In the dry upper case of a waterjet head, a 20 mm sleeve turns at up to 60 rpm with a 0.44 kg slip ring on it, and needs steadying by a 20 x 32 x 7 mm ball bearing over an 82 mm opening. Taking the sleeve's axis at the case's top face as datum, there are four M5 threads at x = ±17, y = ±46; a pulley turns 5.5 mm below, the slip ring begins 12 mm above, a motor plate comes to x = -36 and the cover's walls stand at y = ±57. The same part holds a 5 mm pin at (0, -43) that stops the ring's outer half from turning, a switch with M3 screws at (0, 34) and (0, 47), and a cable clip's M4 screw at (-19, 37), in each of 200 heads a year.

A flat plate across the opening does all these jobs, and its holes can be cut from one side in one clamping, so bearing, pin and switch keep their places. I mill it from 6061-T6, 50 x 110 x 10 mm.

Ten millimetres leaves 2 mm to the slip ring above. The plate lies wholly on top of the case face, so the pulley keeps its 5.5 mm below.

The bearing is pressed into a seat 7 mm deep, bored 0.02 mm under 32. The remaining 3 mm forms a lip with a 28 mm hole, which supports the outer ring and clears the sleeve. A chamfer leads the bearing in.

The torque pin is pressed into a reamed hole. Switch and clip screw straight into threads through the plate, so no nuts can drop into the belt drive. The ends reach y = ±55, inside the cover's walls.

CAD program (build123d, mm):

```python
"""Bearing bridge."""

from build123d import *

CLEAR = {3: 3.4, 4: 4.5, 5: 5.5, 6: 6.6}  # ISO 273 medium
LEAD = 0.5  # lead-in chamfer of bores and spigots
DOWEL_PRESS = 0.03
BEARING_PRESS = 0.02
BEARING = (20, 32, 7)  # 6804
RING_FORK_R = 43
SWITCH_SCREWS = [(0, 34), (0, 47)]
CLIP_AT = (-19, 37)
BRIDGE_L, BRIDGE_W, BRIDGE_T, BRIDGE_R, BRIDGE_BORE = 50, 110, 10, 8, 28
BRIDGE_SCREWS = [(x, y) for x in (-17, 17) for y in (-46, 46)]
RING_PIN = (5, 30)
DOWN = (Align.CENTER, Align.CENTER, Align.MAX)


def on_top(points, z):
    return Locations(*[Pos(x, y, z) for x, y in points])


def bore(d, depth):
    Cylinder(d / 2, depth, align=DOWN, mode=Mode.SUBTRACT)


def seat(d, depth, lead=LEAD):
    """A bore with its lead-in."""
    bore(d, depth)
    Cone(d / 2, d / 2 + lead, lead, align=DOWN, mode=Mode.SUBTRACT)


def slab(x0, x1, width, radius, z=0):
    with BuildSketch(Plane.XY.offset(z), mode=Mode.PRIVATE) as outline:
        with Locations(((x0 + x1) / 2, 0)):
            RectangleRounded(x1 - x0, width, radius)
    return outline.sketch


RING_PIN_AT = (0, -RING_FORK_R)

with BuildPart() as bridge:
    extrude(slab(-BRIDGE_L / 2, BRIDGE_L / 2, BRIDGE_W, BRIDGE_R), BRIDGE_T)
    with Locations((0, 0, BRIDGE_T)):
        seat(BEARING[1] - BEARING_PRESS, BEARING[2])
        bore(BRIDGE_BORE, BRIDGE_T)
    with on_top(BRIDGE_SCREWS, BRIDGE_T):
        bore(CLEAR[5], BRIDGE_T)
    with on_top(SWITCH_SCREWS, BRIDGE_T):
        bore(3, BRIDGE_T)
    with on_top([CLIP_AT], BRIDGE_T):
        bore(4, BRIDGE_T)
    with on_top([RING_PIN_AT], BRIDGE_T):
        bore(RING_PIN[0] - DOWEL_PRESS, BRIDGE_T)

result = bridge.part
```
